- Closes an open-fronted cable lug after the cable has been laid in, and carries the screw that clamps the cable.
- Datum: the bottom of the lug's cable seat.
- Lug: 29 mm long, aluminium, with a mouth 19 mm wide. A groove in each wall makes the width 23.4 mm, starting 18.2 mm above the seat.
- Lips over the grooves: undersides 26 mm above the seat at the mouth, rising outward by 0.3 mm per mm; tops at 31.5 mm.
- The part goes in endwise by hand, above a cable up to 17.3 mm across.
- Screw: M14 x 2, square to the cable, in the middle of the lug.
- Load: 23 N m on the screw, which pushes back on this part with about 8.2 kN and tends to spread the lug's walls.
- Works outdoors in a steel box, -30 to 60 °C.
- 180,000 a year.

The cap has to slide in by hand and then hold 8.2 kN without letting the lug open. A constant section does both, so it is extruded in 6061-T6, sawn to the lug's 29 mm, drilled, tapped M14 and tinned.

The tongue is 22.8 mm wide and the neck 18.4 mm, which leaves 0.3 mm of play on each side. The shoulders slope 0.3 in 1 to match the lips. As the screw lifts the cap, they hook behind the lips and draw the walls inward; flat shoulders would let the walls spread. They overlap the lips by 1.9 mm a side, so the pressure is 8,200 / (2 x 1.9 x 29) = 74 MPa.

The height is 14 mm, one screw diameter, or seven turns of thread. Taking half the thread's cylinder as metal, the shear is 8,200 / (π x 14 x 14 / 2) = 27 MPa. Under load the underside stands 18.5 mm above the seat, 1.2 mm clear of the largest cable.

CAD program (FreeCAD, mm):

```python
"""Lug cap. Its underside is z = 0, which under load stands 18.5 mm above the bottom of the lug's cable seat."""

import FreeCAD as App
import Part
from FreeCAD import Vector

LUG_W = 29
CABLE_D = 19
LUG_CAP_Z = 23
LUG_CAP_H = 14
HOOK_X = 11.7
PLAY = 0.3
LUG_SCREW_D = 14


def mirrored(half):
    """A path that is symmetric about its first coordinate, from its right half."""
    return [(-u, v) for u, v in reversed(half)] + half


def hook_z(x):
    """Height of the sloping faces by which the cap draws the lug's walls together. Like LUG_CAP_Z, it is measured from
    the lug's underside, 4.5 mm below the bottom of the cable seat."""
    return 30.5 + 0.3 * (x - CABLE_D / 2)


CAP_NECK, CAP_TONGUE = CABLE_D / 2 - PLAY, HOOK_X - PLAY
LUG_CAP = mirrored([(CAP_TONGUE, 0), *[(x, hook_z(x) - LUG_CAP_Z) for x in (CAP_TONGUE, CAP_NECK)], (CAP_NECK, LUG_CAP_H)])

points = [Vector(x, -LUG_W / 2, z) for x, z in LUG_CAP]
profile = Part.Face(Part.makePolygon(points + points[:1]))
cap = profile.extrude(Vector(0, LUG_W, 0))
cap = cap.cut(Part.makeCylinder(LUG_SCREW_D / 2, LUG_CAP_H + 2, Vector(0, 0, -1)))

result = cap
Part.show(result)
```
